The ratchet locks the cord drum of an ankle brace once a stride, and must do so for millions of strides.

- It is the top disc of the drum, on a 5.98 mm shaft. Four countersunk M2.5 screws enter from its outer face: at 9 mm radius at 0°, 90° and 270°, and at 8 mm at 180°. Heads must not stand out.
- The pawl is 2.7 mm thick, pivots 27.5 mm from the drum's axis, and pushes along the tooth at about 14 mm radius.
- Torque to hold: 9 N m.
- It may lock in two positions only, 15° apart. As the drum winds on, the pawl must find no hold over the next four steps of 15°, and slide back to the second position. After those steps a pin on the disc below throws the pawl off. Seen from the outer face the drum winds counter-clockwise, and the first position's locking face stands at 0°.
- A pin on the disc below passes at 15.5 mm radius; stay inside it.
- Axial room: 3.3 mm. Sweat; light.
- Quantity: 40 a year.

Holding 9 N m at 14 mm puts about 640 N on one tooth at worst, and every stride loads one of the same two teeth. That calls for a hard face that resists rust: 420 stainless, milled soft, hardened, then ground on its faces and in its bore.

The teeth have a 15° pitch, so neighbouring teeth give the two positions. Tips lie at 15 mm radius, 0.5 mm inside the pin's path, and the rounded roots at 13.0 mm. The locking face is radial and the back slopes over nearly the whole pitch, so a tooth is 3.4 mm long at its root: 640 / (3.4 × 3) = 63 MPa in shear. The gullets have a 0.55 mm radius, which a small cutter can mill.

After the two locking gaps, four are left uncut. The pawl rides on the smooth rim there and drops back into the second gap. The other eighteen gaps are cut.

At 3 mm thickness the screw heads sink fully. Four 5.5 mm windows save weight.

CAD program (FreeCAD, mm):

```python
"""Ratchet."""

import math

import FreeCAD as App
import Part
from FreeCAD import Vector


def sin(angle):
    return math.sin(math.radians(angle))


def cos(angle):
    return math.cos(math.radians(angle))


def polar(radius, angle):
    return Vector(radius * cos(angle), radius * sin(angle), 0)


CLEAR = {2.5: 2.7, 3: 3.4, 4: 4.5}  # clearance hole for each thread
SINK = {2.5: 5.7, 3: 7.2}  # countersink for ISO 10642
LEAD = 0.3  # lead-in of shafts and seats
RATCHET_T = 3
SEAT_D = 6
STACK_R = 9
STACK_KEY_R = 8
STACK_SCREWS = [polar(STACK_KEY_R if angle == 180 else STACK_R, angle) for angle in range(0, 360, 90)]
RATCHET_WINDOWS, RATCHET_WINDOW_D = [polar(8.2, angle) for angle in range(45, 360, 90)], 5.5
TEETH, TOOTH_TIP_R, TOOTH_ROOT_R, TOOTH_LAND, GULLET_R = 24, 15, 12.6, 1.5, 0.55  # milled, not wire-eroded
TOOTH_PITCH = 360 / TEETH
LOCKS, UNCUT = 2, 4
GAPS = range(1 - LOCKS, TEETH + 1 - LOCKS - UNCUT)


def led_in_hole(d, depth):
    hole = Part.makeCylinder(d / 2, depth)
    return hole.fuse(Part.makeCone(d / 2 + LEAD, d / 2, LEAD))


def counter_sink_hole(d, sink_d, depth):
    """A hole up to z = depth, with a 90 degree countersink at its top."""
    sink = (sink_d - d) / 2
    hole = Part.makeCylinder(d / 2, depth)
    return hole.fuse(Part.makeCone(d / 2, sink_d / 2, sink, Vector(0, 0, depth - sink)))


def ratchet_outline():
    """The tips' circle, less the gaps."""
    root = Vector(TOOTH_ROOT_R, 0, 0)
    start = polar(TOOTH_TIP_R, TOOTH_LAND - TOOTH_PITCH)
    end = Vector(TOOTH_TIP_R, 0, 0)

    # the gullet's arc, tangent to both flanks
    radial = Vector(1, 0, 0)
    flank = (start - root).normalize()
    bisector = (flank + radial).normalize()
    half = flank.getAngle(radial) / 2
    tangent = GULLET_R / math.tan(half)
    gap = [
        start,
        root + flank * tangent,
        root + bisector * (GULLET_R / math.sin(half) - GULLET_R),
        root + radial * tangent,
        end,
    ]

    edges = []
    for tooth in GAPS:
        angle = tooth * TOOTH_PITCH
        turn = App.Rotation(Vector(0, 0, 1), angle)
        a, b, c, d, e = [turn.multVec(point) for point in gap]
        following = tooth + 1 if tooth != GAPS[-1] else GAPS[0] + TEETH
        land_end = (following - 1) * TOOTH_PITCH + TOOTH_LAND
        edges += [
            Part.LineSegment(a, b).toShape(),
            Part.Arc(b, c, d).toShape(),
            Part.LineSegment(d, e).toShape(),
            Part.Arc(e, polar(TOOTH_TIP_R, (angle + land_end) / 2), polar(TOOTH_TIP_R, land_end)).toShape(),
        ]
    return Part.Face(Part.Wire(edges))


ratchet = ratchet_outline().extrude(Vector(0, 0, RATCHET_T))
ratchet = ratchet.cut(led_in_hole(SEAT_D, RATCHET_T))
for position in STACK_SCREWS:
    ratchet = ratchet.cut(counter_sink_hole(CLEAR[2.5], SINK[2.5], RATCHET_T).translated(position))
for position in RATCHET_WINDOWS:
    ratchet = ratchet.cut(Part.makeCylinder(RATCHET_WINDOW_D / 2, RATCHET_T, position))

result = ratchet.removeSplitter()
Part.show(result)
```
